We need the short roof rail that carries the edge of a solar module and holds a sliding nut for its clamp. Heights are from the rail's underside, widths from its middle.

- **Roof:** a pad 20 mm wide; two 5.5 or 6.3 mm self-drilling screws, heads and seals 16 mm across and 9 high, driven from above.
- **Nut:** 20 mm long, entering from an end. Tight, it fills heights 16.5 to 25.5. Its body reaches 11.9 mm out, its neck 8.9. Its seats fall inward at 15°, from height 23.9 at the body's edge to 23.1 at the neck. The screw's tip is at 12.
- **On top, at height 26:** the clamp's foot, up to 14 mm behind the screw, and the frame, from up to 15 mm ahead.

The screw may stand 25 mm either side of mid-length. It pulls up with 5 kN; foot and frame push down with 3 and 2 kN. Wind lifts 800 N, snow presses 1,200 N. Length at most 140 mm. Outdoors for 20 years; 100,000 a year.

Everything the nut needs runs lengthwise, so this is an extrusion in 6061-T6, sawn to 120 mm, drilled and anodised against the weather. With the screw 25 mm off centre, the frame still has 20 mm of rail under it.

The slot is 18.5 mm wide and the channel 24.5, which gives the nut 0.35 mm of play a side and lets the 16 mm roof seals through. Each lip takes 2.5 kN and tries to roll its 1.5 mm wall outward. The lips' undersides therefore slope at 15° like the nut's seats and draw the walls in. Outside, the flanges taper 6.5 mm down the walls as braces.

The floor is 1.8 mm thick, so the roof screws' heads end at 10.8 mm, under the screw's tip at 12. Their 6.5 mm holes are 60 mm apart, which keeps the clamp's screw between them, though not always its lip. A shallow groove centres the drill. The floor is most stressed when the clamp stands over a roof screw.

The part in OpenSCAD (millimetres):

```openscad
// Rail.

$fn = 96;

EDGE_R = 0.4;  // corners of the extrusions
RAIL_L = 120;
RAIL_W = 27.5;
RAIL_H = 26;
RAIL_WALL = 1.5;
RAIL_FLOOR = 1.8;
CHANNEL_W = RAIL_W - 2 * RAIL_WALL;
BASE_W = 20;  // underside, and the bevels beside it
BEVEL_H = 5;
FLOOR_W = 18.5;  // the same inside
FLOOR_BEVEL_H = 5.8;
FLANGES_W = 32;
SLOT_W = 18.5;
LIP_T = 2;  // a flange's inner lip, and the edge of its outer wing
WING_T = 1;
WING_ROOT = 6.5;  // the wing's underside slopes down to the wall and braces it
HOOK_ANGLE = 15;  // the lips hook down into the nut, which ties the walls together
HOOK_SETBACK = 0.5;
FLOOR_GROOVE_R = 0.8;  // centres a drill point; a roof screw's rubber washer fills it
FLOOR_GROOVE_DEPTH = 0.3;
ROOF_HOLE_D = 6.5;  // for ISO 15480 ST5.5 or ST6.3 roof screws
ROOF_HOLE_PITCH = 60;
LIP_Z = RAIL_H - LIP_T;
eps = 0.01;

// How far the seat of nut and lip lies under the lip's root, at x from the rail's middle.
function hook_drop(x) = (CHANNEL_W / 2 - x) * tan(HOOK_ANGLE);

outer = RAIL_W / 2;
inner = CHANNEL_W / 2;
hook = SLOT_W / 2 + HOOK_SETBACK;

module half_section() {
    polygon([
        [0, 0], [BASE_W / 2, 0], [outer, BEVEL_H], [outer, RAIL_H - WING_ROOT],
        [FLANGES_W / 2, RAIL_H - WING_T], [FLANGES_W / 2, RAIL_H],
        [SLOT_W / 2, RAIL_H], [SLOT_W / 2, LIP_Z], [hook, LIP_Z - hook_drop(hook)], [inner, LIP_Z],
        [inner, FLOOR_BEVEL_H], [FLOOR_W / 2, RAIL_FLOOR], [0, RAIL_FLOOR]
    ]);
}

module section() {
    difference() {
        // rounds the outer and the inner corners
        offset(r = -EDGE_R) offset(r = 2 * EDGE_R) offset(delta = -EDGE_R) {
            half_section();
            mirror([1, 0]) half_section();
        }
        translate([0, RAIL_FLOOR + FLOOR_GROOVE_R - FLOOR_GROOVE_DEPTH])
            circle(FLOOR_GROOVE_R);
    }
}

module rail() {
    difference() {
        rotate([90, 0, 0])
            linear_extrude(RAIL_L, center = true)
                section();
        for (y = [-1, 1] * ROOF_HOLE_PITCH / 2)
            translate([0, y, -eps])
                cylinder(d = ROOF_HOLE_D, h = RAIL_H + 2 * eps);
    }
}

rail();
```
